Small accessories of a grinding attachment travel in its wooden case, and this part keeps them upright, apart and within reach while the attachment lies beside them: a nut 20.5 mm across and 27 long, two collets 11.5 mm across and 18 long, and a grinding pin with a 3 x 32 mm shank below its 6 mm wheel. It lies on the case's bottom between side walls 188 mm apart and is glued to the end wall with the handle, from which a rod on the attachment leaves 130 mm free. It also bears two blocks, 33 to 102 mm from that end wall and 62.5 mm or more from the front one of the side walls, that support the attachment's nose with at most half of 18 kg, or 88 N; the case is carried with the handle end up, and we build 100 a year.

One sawn beech block does both jobs: it stores the accessories and carries the nose blocks. It fills the 188 mm between the side walls, so it cannot move sideways, and its 120 mm length stays 10 mm short of the rod. The glue on the end wall holds it there when the case hangs by its handle.

The deepest socket sets the thickness. The grinding pin stands in a hole 28 mm deep, which keeps its wheel 4 mm clear of the wood, and 34 mm of beech leaves 6 mm below the hole.

The nut's socket is 20.8 x 20 mm and those of the collets are 11.8 x 15 mm. That is 0.3 mm of play, and 7 and 3 mm stand out to be gripped. When the case hangs by its handle the sockets lie level, so their depth keeps the pieces in.

All four sockets stand in a row 28 mm from the front wall, clear of the nose blocks. Varnish seals the block against oil.

The part in OpenSCAD (millimetres):

```openscad
// Tray. The origin is the middle of its underside, and Z points up.
// The end wall with the handle is at x = -60, the front wall at y = -94.

$fn = 96;

CASE_W = 224;
WALL = 18;
INNER_Y = CASE_W / 2 - WALL;
TRAY = [120, 2 * INNER_Y, 34];
TRAY_Y = -66;
TRAY_POCKETS = [[-35, 20.8, 20], [-5, 11.8, 15], [15, 11.8, 15], [35, 3.1, 28]];  // x, d, depth
eps = 0.01;

// Flat-bottomed hole that goes down from z = 0.
module drilled(d, depth) {
    translate([0, 0, -depth])
        cylinder(d = d, h = depth + eps);
}

difference() {
    translate([-TRAY[0] / 2, -TRAY[1] / 2, 0])
        cube(TRAY);
    for (pocket = TRAY_POCKETS)
        translate([pocket[0], TRAY_Y, TRAY[2]])
            drilled(pocket[1], pocket[2]);
}
```
